A spring cylinder on a robot arm has an access hole at its rear, through which a nut is reached. The hole must be closed in use and easy to open for service.

- Cylinder end: flat machined face, 140 mm across, with an 84 mm hole in its centre.
- Fixing points: four M6 threads, 11 mm deep, on a 112 mm circle.
- A rod inside comes to within 17 mm of the face, so nothing may reach in further than 10 mm.
- No pressure and no spring force; only knocks, dust and oil mist.
- The nut inside holds compressed springs, which push on it with 12 to 24 kN even when the robot is switched off.
- Quantity: 1,500 a year.

Nothing loads this cover but a knock, so a flat disc is enough. I cut it by laser from 3 mm DC01 sheet; it needs no bend and no machining.

The disc is 132 mm across. It stays 4 mm inside the edge of the cylinder's face and overlaps the hole by 24 mm all round. Being flat, it takes none of the rod's 17 mm.

Four plain 6.6 mm holes on the 112 mm circle take M6 screws. Each leaves 6.7 mm of metal to the rim. A 12 mm screw then has 9 mm in the thread and doesn't bottom. The joint is metal to metal, which keeps out scale and dust but is not a tight seal against oil.

With a bare disc, whoever takes it off could undo a nut that holds up to 24 kN, unwarned. So a lasting warning label, 70 mm across, is stuck in the middle of the outer face after painting: "Springs under load. Do not undo the nut until they are held in a press." It is printed on the back of clear polyester film, where oil and wiping don't reach the ink, and stays 16 mm clear of the 10 mm screw heads.

The model, in FreeCAD:

```python
"""Rear cap."""

import math
import FreeCAD as App
import Part
from FreeCAD import Vector

CLEAR = {4: 4.5, 5: 5.5, 6: 6.6, 8: 9, 10: 11, 12: 13.5, 16: 17.5, 20: 22}


def polar(r, angle):
    return r * math.cos(math.radians(angle)), r * math.sin(math.radians(angle))


def ring(pcd, count, start=None):
    return [polar(pcd / 2, (180 / count if start is None else start) + 360 * k / count) for k in range(count)]


END_BOLTS = ring(112, 4)
CAP_R = 66
radius = CAP_R
thick = 3
bolts = END_BOLTS

cap = Part.makeCylinder(radius, thick)  # the warning label, 70 across, goes in the middle of the top face after painting
holes = [Part.makeCylinder(CLEAR[6] / 2, thick + 2, Vector(x, y, -1)) for x, y in bolts]

result = cap.cut(holes)
Part.show(result)
```
